Design the plain jaw of an ROV claw for 100 mm pipes. X runs outward from the centre line, Z forward from the arm's flange.

It turns on a 4.15 mm shank at X 27.5, Z 10, in a slot 5.73 mm wide whose walls reach Z 18. The slot's floor is at Z 1.5 from X 21.5 outward and rises inward from there with a radius of 25 mm. A drive pin at X 18.75 moves from Z 14.6 (shut) to Z 31.9 (open). Its block is 5.4 mm wide, 8.4 mm long and 5.5 mm thick, with flats of 3 × 5.3 mm. The crosshead that carries the pin moves with it and takes the jaw's root in a slot 5.82 mm wide. Shut, it reaches X 23.8 and Z 19.5, and a ridge in its slot falls at 58° from X 3.4, Z 11.8 to X 7.5, Z 5.2.

Shut, the jaw stops against its partner at X 0; its tip crosses between two prongs 7.5 mm apart. Open, the tip must clear the centre line by 55 mm.

A hauled line pushes at X 0, Z 95.5 with 317 N outward and 220 N forward; the block takes 3.4 kN. Sea water; 150 a year; within X 50 shut and 50 g.

A slot pointing straight at the pivot lies at 27.5° when shut and turns the jaw 40.7° by full travel, which puts the tip 60 mm from the centre line.

The block's flat presses on the slot's wall with 3,360 / 15.9 = 211 MPa. Milled 6061-T6, with 276 MPa yield, carries that at a third of steel's weight; hard anodising protects it.

The jaw is a crescent 6.35 mm thick. Its gripping edge has a radius of 55.5 mm, to go round a 100 mm pipe, and the tip reaches 23 mm past the centre. Two windows take out weight and leave rims of 5.5 and 6 mm with a rib between.

The root thins to a 5.6 mm tongue, held to ±0.03 mm for the close slot it turns in. The cam slot leaves 3.3 mm to the pivot bore and 2.5 mm to the inner edge. These are the tight places in a haul.

The model, in build123d:

```python
"""Single jaw, drawn flat: x is the brief's X, y is the brief's Z, and z is the thickness, from the middle plane."""

from math import cos, hypot, radians, sqrt, tan
from build123d import *

coat = 0.03
pivot_x, pivot_z = 27.5, 10
pin_x = 18.75
cam_angle = 27.5  # of the slots, with the jaws shut
stroke = 17.3  # opens the tips to 120
overtravel = 0.2  # the jaws meet before the blocks reach the slots' ends
lever = pivot_x - pin_x
pin_z = pivot_z + lever * tan(radians(cam_angle))
pin_shut = lever / cos(radians(cam_angle))  # from the pivot
pin_open = hypot(lever, pin_z + stroke - pivot_z)
jaw_t = 6.35
tongue_t = 5.6
edge_r = 1
lead_in = 0.3
back_centre, back_r = Vector(-38, 45), 82.5  # outer edge
grip_centre, grip_r = Vector(-48.5, 68.5), 55.5  # gripping edge
tip_r = 4.5
root_x, root_r = 27, 6.5
sole_x, sole_z, sole_r = 20.5, 2, 19  # the underside of the tongue leaves a deep wall under the cam slot
sole_angle, toe_r = 58, 1.5
back_rim, grip_rim, rib_w = 6, 5.5, 6.3
rib_centre, rib_r = Vector(26.5, 15), 34  # underside of the rib between the windows
sill_centre, sill_r = Vector(33.5, 55.5), 30.5  # floor of the rear window
window_r = 2.5
step_top, step_level, step_angle, step_r = 36, 20.5, 34, 10  # where the tongue begins
cam_w = 5.5
cheek_y, cheek_angle = 77, 43  # an edge on the forked partner; it shapes nothing on this jaw
fork_rim = 5.5  # likewise
pin_d = 4.2  # H7 once the bore is coated; greased
pin_hole = pin_d + coat
block_flat = 3
far = 200  # reaches past every piece
pivot = Vector(pivot_x, pivot_z)
cam_way = Vector(-1, 0).rotate(Axis.Z, -cam_angle)
cheek_way = Vector(1, 0).rotate(Axis.Z, cheek_angle)
cheek_ahead = cheek_way.rotate(Axis.Z, 90)
cam_near, cam_far = pin_shut - block_flat / 2 - overtravel, pin_open + block_flat / 2  # centres of the slot's round ends
knee = Vector(sole_x - sole_r * tan(radians(sole_angle / 2)), sole_z)
toe = Vector(0, sole_z + knee.X * tan(radians(sole_angle)))
crotch_z = grip_centre.Y + sqrt(grip_r**2 - grip_centre.X**2)  # where the gripping edges cross


def crossing(a, ra, b, rb):
    """Where two circles cross, left of the line from centre a to centre b."""
    way, apart = (b - a).normalized(), (b - a).length
    along = (ra**2 - rb**2 + apart**2) / (2 * apart)
    return a + way * along + way.rotate(Axis.Z, 90) * sqrt(ra**2 - along**2)


def toward(centre, point, r):
    return centre + (point - centre).normalized() * r


tip = crossing(grip_centre, grip_r + tip_r, back_centre, back_r - tip_r)


def jaw_outline():
    """A crescent: gripping edge, tip, back, heel, root, sole and the straight edge on which the jaws meet."""
    widest = back_centre + (back_r, 0)
    root = Vector(root_x, sole_z + root_r)
    heel_r = ((widest - root).length ** 2 - root_r**2) / (2 * (widest.X - root_x - root_r))
    heel_end = toward(widest - (heel_r, 0), root, heel_r)
    root_end = Vector(root_x, sole_z)
    throat = Vector(0, 2 * grip_centre.Y - crotch_z)
    with BuildSketch() as outline:
        with BuildLine():
            grip = RadiusArc(throat, toward(grip_centre, tip, grip_r), -grip_r)
            nose = TangentArc(grip @ 1, toward(back_centre, tip, back_r), tangent=grip % 1)
            RadiusArc(nose @ 1, widest, back_r)
            RadiusArc(widest, heel_end, heel_r)
            RadiusArc(heel_end, root_end, root_r)
            Polyline(root_end, knee, toe, throat)
        make_face()
        fillet(outline.vertices().sort_by_distance(knee)[0], sole_r)
        fillet(outline.vertices().sort_by_distance(toe)[0], toe_r)
    return outline.sketch


def step_line():
    """Where the jaw thins to its tongue."""
    slope = tan(radians(step_angle))
    overrun = 10
    with BuildLine() as line:
        FilletPolyline((-overrun, step_top + overrun * slope), ((step_top - step_level) / slope, step_level),
                       (back_centre.X + back_r + overrun, step_level), radius=step_r)
    return line.wire()


def above_step():
    step = step_line()
    with BuildSketch() as zone:
        with BuildLine():
            add(step)
            Polyline(step @ 1, (far, far), (-far, far), step @ 0)
        make_face()
    return zone.sketch


def ahead_of_cheek_edge(distance):
    with BuildSketch() as zone:
        with Locations(Location(Vector(0, cheek_y) + cheek_ahead * distance, cheek_angle)):
            Rectangle(far, far, align=(Align.CENTER, Align.MIN))
    return zone.sketch


def rear_window():
    outer_r = back_r - back_rim
    point = crossing(rib_centre, rib_r, sill_centre, sill_r)
    top = crossing(back_centre, outer_r, rib_centre, rib_r)
    foot = crossing(sill_centre, sill_r, back_centre, outer_r)
    with BuildSketch() as window:
        with BuildLine():
            RadiusArc(point, top, rib_r)
            RadiusArc(top, foot, outer_r)
            RadiusArc(foot, point, sill_r)
        make_face()
        fillet(window.vertices(), window_r)
    return window.sketch


def front_window(forked):
    outer_r, inner_r, lower_r = back_r - back_rim, grip_r + grip_rim, rib_r + rib_w
    inner = crossing(grip_centre, inner_r, rib_centre, lower_r)
    apex = crossing(grip_centre, inner_r, back_centre, outer_r)  # toward the tip
    outer = crossing(back_centre, outer_r, rib_centre, lower_r)
    short_of_cheeks = ahead_of_cheek_edge(-fork_rim)
    with BuildSketch() as window:
        with BuildLine():
            RadiusArc(inner, apex, -inner_r)
            RadiusArc(apex, outer, outer_r)
            RadiusArc(outer, inner, -lower_r)
        make_face()
        if forked:
            add(short_of_cheeks, mode=Mode.SUBTRACT)
        fillet(window.vertices(), window_r)
    return window.sketch


def cam_slot():
    with BuildSketch() as slot:
        with Locations(pivot + cam_way * (cam_near + cam_far) / 2):
            SlotCenterToCenter(cam_far - cam_near, cam_w, rotation=-cam_angle)
    return slot.sketch


def flat_edges(part, z):
    """The edges that lie z above or below the middle plane."""
    return part.edges().filter_by(lambda e: all(abs(abs((e @ t).Z) - z) < 1e-4 for t in (0, 0.5, 1)))


forked = False

outline = jaw_outline()
frame = outline - rear_window() - front_window(forked)
with BuildPart() as body:
    extrude(frame, amount=jaw_t / 2, both=True)
    fillet(flat_edges(body, jaw_t / 2), edge_r)
    extrude(above_step(), amount=jaw_t, both=True, mode=Mode.INTERSECT)
with BuildPart() as plate:
    extrude(outline, amount=tongue_t / 2, both=True)
    with Locations(pivot):
        Hole(pin_hole / 2)
    chamfer(flat_edges(plate, tongue_t / 2), lead_in)
    extrude(cam_slot(), amount=jaw_t, both=True, mode=Mode.SUBTRACT)
    extrude(above_step(), amount=jaw_t, both=True, mode=Mode.SUBTRACT)
    add(body.part)

result = plate.part
```
